This plate is the belly of a racing quadcopter and the lower half of the clamp that holds its four arms. The datum is the middle of the frame, x to the left, y to the rear.

- Eight M3 screws with 6 mm, 90° countersunk heads come up through it: at (±20.5, −24.0), (±22.3, 22.3) and (±15.25, ±15.25). Each pulls up to 1,000 N.
- Two steel locating pins with 4.03 mm spigots, 1.9 mm long, are pressed in at (0, ±15.5). Each takes 380 N sideways in a crash.
- The arms lie on its upper face. They leave at 49.5° (front) and 45° (rear) from the x axis and are about 12 mm wide there. Each motor lifts 12 N, 115 mm out.

The quadcopter lands on the lower face, so nothing may stand proud. The plate must not conduct, and the shop's router cannot cut carbon or glass laminate. Keep it light. We need 1,000 a year.

A flat, insulating plate with many holes suits phenolic laminate, routed from sheet. I take 2 mm. A 6 mm head needs a countersink 6.4 mm across and 1.6 mm deep to lie flush, which leaves 0.4 mm under the cone. At 1,000 N the seat sees 1,000 / 20 = 50 MPa, so the plate should not be thinner.

The outline is an X whose four lobes follow the arms out to 36 to 41 mm from the middle, past the outer screws. Hollow edges between the lobes take away material that carries nothing, and so do two small three-cornered windows between the pins.

The pin holes are reamed to 4 mm, so that the 4.03 mm spigots press in. They have no chamfer, because the spigots have their own. The screw holes are 3.2 mm. The countersunk face also has a 0.3 mm chamfer round its edges, and it is fitted downwards.

The part in build123d (millimetres):

```python
"""Bottom plate. Drawn with its countersunk face up; it is fitted face down."""

import math
from build123d import *

POST_RADIUS = 31.5
FRONT_ANGLE = 49.5  # of the arms, from the cross axis
REAR_ANGLE = 45
STACK_PITCH = 30.5  # standard 30.5 x 30.5 M3 flight stack
PLATE_T = 2
SCREW_HOLE = 3.2
HEAD_D = 6
HEAD_RIM = 0.2
COUNTERSINK_D = HEAD_D + 2 * HEAD_RIM
ROOT_GAP = 20  # between the front and the rear roots
ROOT_BUTT = 11
KEY_HOLE = 4
KEY_Y = (ROOT_GAP + ROOT_BUTT) / 2
PLATE_CHAMFER = 0.3
LOBE_R, LOBE_END_R = 2, 30
FRONT_LOBE_TIP, FRONT_LOBE_HEEL = (39.3, 3.7), (34.2, -3)
REAR_LOBE_TIP, REAR_LOBE_HEEL = (38.5, 3.4), (33.5, -3.4)
FRONT_BAY_R, WAIST_R, REAR_BAY_R = 30, 29, 34
BOTTOM_WINDOW = [(4, -5.5, 1.5, 0), (10.5, 0, 1.5, 0), (4, 5.5, 1.5, 0)]


def on_arm(angle, along, across=0):
    """A point of the rear left quarter, given along and across an arm at that angle."""
    a = math.radians(angle)
    return along * math.cos(a) - across * math.sin(a), along * math.sin(a) + across * math.cos(a)


def ahead(point):
    """The same point in the front left quarter."""
    return point[0], -point[1]


def both_sides(*points):
    return [(side * x, y) for x, y in points for side in (1, -1)]


FRONT_POST, REAR_POST = ahead(on_arm(FRONT_ANGLE, POST_RADIUS)), on_arm(REAR_ANGLE, POST_RADIUS)
POSTS = both_sides(FRONT_POST, REAR_POST)
STACK_CORNER = (STACK_PITCH / 2, STACK_PITCH / 2)
STACK = both_sides(ahead(STACK_CORNER), STACK_CORNER)
KEYS = [(0, -KEY_Y), (0, KEY_Y)]


def symmetric(half, across):
    """The whole ring of corners from its left half; across is the radius of the edge that closes it in front."""
    edges = [across, *(row[3] for row in half[:-1])]
    other = [(-x, y, r, edge) for (x, y, r, _), edge in zip(half, edges)][::-1]
    return (half[:-1] if half[-1][0] == 0 else half) + other


def tangent_edge(first, second):
    """Start, middle and end of the edge that touches two corner circles."""
    a, b, ra, rb, radius = Vector(first[:2]), Vector(second[:2]), first[2], second[2], first[3]
    span, way = (b - a).length, (b - a).normalized()
    left = Vector(-way.Y, way.X)
    if radius == 0:
        lean = (ra - rb) / span
        out = way * lean - left * math.sqrt(1 - lean**2)
        return a + out * ra, None, b + out * rb
    foot = (span**2 + (radius - ra) ** 2 - (radius - rb) ** 2) / (2 * span)
    centre = a + way * foot + left * math.copysign(math.sqrt((radius - ra) ** 2 - foot**2), radius)
    start, end = a + (a - centre) * (ra / (radius - ra)), b + (b - centre) * (rb / (radius - rb))
    return start, centre + ((start + end) / 2 - centre).normalized() * abs(radius), end


def outline(corners, grow=0):
    """A sketch of tangent lines and arcs round the corner circles."""
    corners = [(x, y, r + grow, edge and edge + grow) for x, y, r, edge in corners]
    edges = [tangent_edge(a, b) for a, b in zip(corners, corners[1:] + corners[:1])]
    with BuildSketch() as sketch:
        with BuildLine():
            for (x, y, r, _), before, (start, middle, end) in zip(corners, edges[-1:] + edges, edges):
                chord = (start - before[2]).normalized()
                ThreePointArc(before[2], Vector(x, y) + Vector(chord.Y, -chord.X) * r, start)
                if middle is None:
                    Line(start, end)
                else:
                    ThreePointArc(start, middle, end)
        make_face()
    return sketch.sketch


def centre_outline():
    """The plate's X, from the corner circles of its four lobes."""
    half = [
        (*ahead(on_arm(FRONT_ANGLE, *FRONT_LOBE_TIP)), LOBE_R, -LOBE_END_R),
        (*ahead(on_arm(FRONT_ANGLE, *FRONT_LOBE_HEEL)), LOBE_R, -WAIST_R),
        (*on_arm(REAR_ANGLE, *REAR_LOBE_HEEL), LOBE_R, -LOBE_END_R),
        (*on_arm(REAR_ANGLE, *REAR_LOBE_TIP), LOBE_R, -REAR_BAY_R),
    ]
    return outline(symmetric(half, -FRONT_BAY_R))


with BuildPart() as part:
    extrude(centre_outline(), PLATE_T)
    window = extrude(outline(BOTTOM_WINDOW), PLATE_T, mode=Mode.SUBTRACT)
    mirror(window, Plane.YZ, mode=Mode.SUBTRACT)
    chamfer(part.edges().group_by(Axis.Z)[-1], PLATE_CHAMFER)
    with Locations(*[(x, y, PLATE_T) for x, y in POSTS + STACK]):
        CounterSinkHole(SCREW_HOLE / 2, COUNTERSINK_D / 2, counter_sink_angle=90)
    with Locations(*KEYS):  # the locating pins have the lead-in
        Hole(KEY_HOLE / 2)

result = part.part
```
